The front wheel of each rubber track runs in a fork that slides to tension the track. This part is one side of that fork. The datum is the wheel's axle centre.

- The axle is 20 mm thick, with M20 nuts, 30 mm across flats, outside the fork.
- The fork's base is an 8 mm plate, 80 mm wide, lying between the two sides. Its underside is 30 mm below the axle, and it runs from 84 to 272 mm behind it. At the rear it turns up to 22 mm above the axle.
- The track wraps the wheel at 75 mm radius and leaves level from its top.

The wheel must go in and out from the front with its axle and bearings fitted. Under full reverse pull each side takes 3.2 kN rearward and 1.5 kN downward at the axle. Stones and mud get everywhere. 600 a year.

One flat profile serves as left and right side, so it is laser-cut from 8 mm S355 and welded along the base plate.

The axle slot is 21 mm wide and open to the front. The complete wheel slides in, and the axle bears on the slot's closed end. The track's rearward pull therefore goes straight into steel and does not rely on the nuts' grip.

The arm is 60 mm high at the front and centred on the axle, which leaves 19.5 mm above and below the slot. At the base's front edge 1.5 kN acts on an 84 mm lever, giving 26 MPa in bending. The rearward push adds 7 MPa.

The nose ends 26 mm ahead of the axle with 10 mm corners, well inside the track's 75 mm radius. At the rear the profile drops to 52 mm, level with the base's upturned end, so both edges can be welded.

The model, in build123d:

```python
"""Fork arm. The wheel's axle centre is at y = -402, z = 291; the front is -y, z is up, and x = 0 is the middle of the plate's thickness."""

import math
from build123d import *

UPPER_Z = 291
IDLER_Y = -402
BEAM_TOP = 261
AXLE_D = 20
AXLE_SLOT = 21
SLOT_L, SLOT_BACK = 60 + AXLE_SLOT, 30 + (AXLE_SLOT - AXLE_D) / 2  # an axle bears on the end of its open slot
FORK_T = 8
FORK_FRONT = -318
FORK_REAR = -130
JACK_Z = BEAM_TOP + 32


def upward(edges):
    face = Face(Wire(edges))
    return face if face.normal_at().Z > 0 else -face


def outline(*points):
    """A flat face through corners (x, y) or (x, y, radius)."""
    turns = []
    for k, point in enumerate(points):
        p, before, after = (Vector(q[0], q[1]) for q in (point, points[k - 1], points[(k + 1) % len(points)]))
        a, b, r = (before - p).normalized(), (after - p).normalized(), point[2] if len(point) > 2 else 0
        half = math.acos(max(-1, min(1, a.dot(b)))) / 2
        turns.append((p + a * r / math.tan(half), p + (a + b).normalized() * (r / math.sin(half) - r), p + b * r / math.tan(half)) if r else (p, None, p))
    return joined(turns)


def joined(turns):
    edges = []
    for k, (start, middle, end) in enumerate(turns):
        if middle is not None:
            edges.append(Edge.make_three_point_arc(start, middle, end))
        if (turns[(k + 1) % len(turns)][0] - end).length > 1e-6:
            edges.append(Edge.make_line(end, turns[(k + 1) % len(turns)][0]))
    return upward(edges)


def oblong(x0, x1, y0, y1, r=0):
    return outline((x0, y0, r), (x1, y0, r), (x1, y1, r), (x0, y1, r))


def centred(w, h, r=0, at=(0, 0)):
    return oblong(at[0] - w / 2, at[0] + w / 2, at[1] - h / 2, at[1] + h / 2, r)


def side_view(x):
    """A sketch plane (y, z) that faces +x."""
    return Plane.YZ.offset(x)


def plate(face, t, holes=(), plane=Plane.XY):
    """A flat piece, t thick above the plane, less its holes."""
    with BuildPart() as part:
        extrude(plane * face, t)
        for hole in holes:
            extrude(plane * hole, t, mode=Mode.SUBTRACT)
    return part.part


nose, top = IDLER_Y - 26, 2 * UPPER_Z - BEAM_TOP
edge = outline((nose, BEAM_TOP, 10), (FORK_REAR, BEAM_TOP), (FORK_REAR, JACK_Z + 20), (FORK_FRONT, top), (nose, top, 10))

result = plate(edge, FORK_T, [centred(SLOT_L, AXLE_SLOT, AXLE_SLOT / 2, (IDLER_Y - SLOT_BACK, UPPER_Z))], side_view(-FORK_T / 2))
```
